A servo motor's stator has twelve wound teeth in a star, and needs an outer ring, 54.6 mm long, that closes their magnetic circuit at up to 417 Hz and is pushed over them endwise after winding. Each tooth is 4.2 mm wide and ends in a flat 24.4 mm from the axis, with a tapered tenon 2.82 mm wide at its foot, 2.02 mm at its tip and 0.8 mm high, while the coils beside it reach 24.3 mm out, measured along the tooth. The ring is gripped by an aluminium housing bored 55 H7 that may run 80 K warm, passes 3.82 N m to it, and must let a jig align it from outside; one layer is to be designed, for 100,000 motors of 156 layers, or 15.6 million a year.

Alternating flux calls for thin insulated sheet, so each layer is stamped from 0.35 mm M270-35A; 156 of them make the 54.6 mm.

The inside is twelve flats at 24.4 mm, each with a notch 2.8 mm wide at its mouth and 2 mm at its floor. That is 0.02 mm tight on the tenons. Heated by 130 K, the notches move out by 25 × 12e-6 × 130 = 0.04 mm. Their flanks slope 1 in 2, so the fit opens by the same 0.04 mm and the ring slides on.

A tooth's flux splits both ways, 2.1 mm of tooth width to each side. The ring is 2.3 mm thick at its thinnest between teeth, so it saturates no sooner than the teeth.

The outside is 55.07 mm, for a shrink fit. Warmed by 80 K, the aluminium bore outgrows the steel by 55 × 11e-6 × 80 = 0.05 mm. That leaves about 0.02 mm of grip in a bore of 55.00 mm, but at the H7 limit of 55.03 mm the ring is 0.01 mm loose. So the shrink fit alone can't be trusted with the torque, and the ring must also be bonded into the housing with retaining compound. At 27.5 mm from the axis, 3.82 N m is 139 N, or 0.015 MPa over the ring's 9,400 mm², a small part of what such a bond holds when warm. Six half-round grooves, 0.6 mm deep, align the stack. They lie behind tooth centres, where the flux divides and the ring can best spare the metal.

The model, in CadQuery:

```python
"""Yoke lamination."""

import math
import cadquery as cq

TEETH, SHEET = 12, 0.35
STATOR_D = 55
SHRINK_FIT = 0.07
YOKE_FLAT = 24.4
TENON_W = 2.8
TENON_TIP = 2
TENON_H = 0.8
CLEAT_D, CLEATS = 1.2, 6  # grooves that align the stack
HALF_PITCH = 180 / TEETH


def polar(radius, angle):
    return radius * math.cos(math.radians(angle)), radius * math.sin(math.radians(angle))


# The yoke's inside: a flat and a notch for each tooth.
corner = YOKE_FLAT / math.cos(math.radians(HALF_PITCH))
bore = (
    cq.Workplane("XY")
    .polyline([polar(corner, (2 * k + 1) * HALF_PITCH) for k in range(TEETH)])
    .close()
    .extrude(SHEET)
    .edges("|Z")
    .fillet(1)
)

half, tip = TENON_W / 2, TENON_TIP / 2
notch = (
    cq.Workplane("XY")
    .polyline([(YOKE_FLAT, -half), (YOKE_FLAT + TENON_H, -tip), (YOKE_FLAT + TENON_H, tip), (YOKE_FLAT, half)])
    .close()
    .extrude(SHEET)
    .edges("|Z and >X")
    .fillet(0.2)
)

sheet = cq.Workplane("XY").circle((STATOR_D + SHRINK_FIT) / 2).extrude(SHEET).cut(bore)
for k in range(TEETH):
    sheet = sheet.cut(notch.rotate((0, 0, 0), (0, 0, 1), 360 * k / TEETH))

cleats = (
    cq.Workplane("XY")
    .polarArray((STATOR_D + SHRINK_FIT) / 2, 0, 360, CLEATS)
    .circle(CLEAT_D / 2)
    .extrude(SHEET)
)

result = sheet.cut(cleats)
```
